- Central gear of a small planetary stage in a prosthetic hand; it also couples a hub at each end.
- Mesh: three planets of 26 teeth, module 0.3, profile shift −0.6, 4.95 mm from the axis, in a fixed ring of 59 teeth. The stage must reduce 9.43:1.
- Positions along the axis: planets 13.55 to 16.55 mm; first hub 10.25 to 13.3; second hub 17.7 to 19.8. The hubs' bores may be cut to suit, up to 2.24 mm across.
- A carrier with a plain 2.25 mm bore is centred on the shaft between 7.7 and 10.15 mm.
- The planet carrier leaves a 3.1 mm hole round the gear.
- Torque up to 0.216 N m, both directions: the motor's stall as the hand opens, when the gear drives the second hub directly, with losses left out. Greased.
- 2,000 pieces a year.

With 59 teeth in the ring, 9.43:1 leaves seven on the sun. So few would be undercut, and a profile shift of +0.6 prevents that. It also balances the planets' −0.6, so the centre distance stays 4.95 mm. The tips come to 2.92 mm and pass the carrier's hole.

A key or flats on so thin a shaft would cost too much section. Instead the hob runs the whole length. On the 2.2 mm spindles at both ends it leaves the lower part of the seven teeth, which serve as splines for the hubs. Their tops still centre the plain-bored carrier. One cut makes gear and both couplings, in line with each other.

The toothed middle is 4.4 mm long, wider than the planets, and its end faces locate the hubs. The core is 1.71 mm across, and 216 N mm / 0.98 mm³ gives 220 MPa in shear. 42CrMo4 hardened to 52 HRC carries that and resists wear.

The model, in CadQuery:

```python
"""Sun."""

import math
import cadquery as cq


def polar(radius, angle, centre=(0, 0)):
    return centre[0] + radius * math.cos(math.radians(angle)), centre[1] + radius * math.sin(math.radians(angle))


SUN_GEAR = (0.3, 7, 0.6)
FINE_BACKLASH = 0.025
SUN_TIP_D = 2.92

CARTRIDGE_L = 27
SPINDLE_D = 2.2
SUN_TEETH = (13.3, 17.7)
SUN_ENDS = (7.7, 19.8)


def toothed(gear, backlash, tip_d):
    """An involute spur gear of 20 degrees, with a tooth on +x."""
    module, teeth, shift = gear
    base = module * teeth / 2 * math.cos(math.radians(20))
    tip, root = tip_d / 2, module * (teeth - 2.5 + 2 * shift) / 2
    start = max(base, root)
    radii, foot = [start + (tip - start) * share for share in (0, 0.06, 0.22, 0.55, 1)], half_tooth(gear, backlash, start)
    pitch = 360 / teeth
    outline = cq.Workplane("XY").moveTo(*polar(start, -foot))
    for k in range(teeth):
        at = pitch * k
        rise, fall = ([polar(r, at + side * half_tooth(gear, backlash, r)) for r in radii][::-side] for side in (-1, 1))
        floor = [polar(root, at + angle) for angle in (foot, pitch / 2, pitch - foot)]
        outline = (
            outline
            .threePointArc(rise[1], rise[2])
            .threePointArc(rise[3], rise[4])
            .threePointArc(polar(tip, at), fall[0])
            .threePointArc(fall[1], fall[2])
            .threePointArc(fall[3], fall[4])
        )
        if root < start:
            outline = outline.lineTo(*floor[0])
        outline = outline.threePointArc(floor[1], floor[2])
        if root < start:
            outline = outline.lineTo(*polar(start, at + pitch - foot))
    return outline.close()


def half_tooth(gear, backlash, radius):
    """Half the angle that a tooth takes up at a radius."""
    module, teeth, shift = gear
    normal, involute = math.radians(20), lambda a: math.tan(a) - a
    here = math.acos(min(module * teeth / 2 * math.cos(normal) / radius, 1))
    return math.degrees((math.pi / 2 + 2 * shift * math.tan(normal) - backlash / module) / teeth + involute(normal) - involute(here))


spindle = (
    cq.Workplane("XY", origin=(0, 0, SUN_ENDS[0]))
    .circle(SPINDLE_D / 2)
    .extrude(SUN_ENDS[1] - SUN_ENDS[0])
    .faces("<Z or >Z")
    .edges()
    .chamfer(0.15)
)
head = (
    cq.Workplane("XY", origin=(0, 0, SUN_TEETH[0]))
    .circle(SUN_TIP_D / 2)
    .extrude(SUN_TEETH[1] - SUN_TEETH[0])
)

# the teeth run on through both spindles, as splines
sun = spindle.union(head).intersect(toothed(SUN_GEAR, FINE_BACKLASH, SUN_TIP_D + 0.02).extrude(CARTRIDGE_L))

result = sun
```
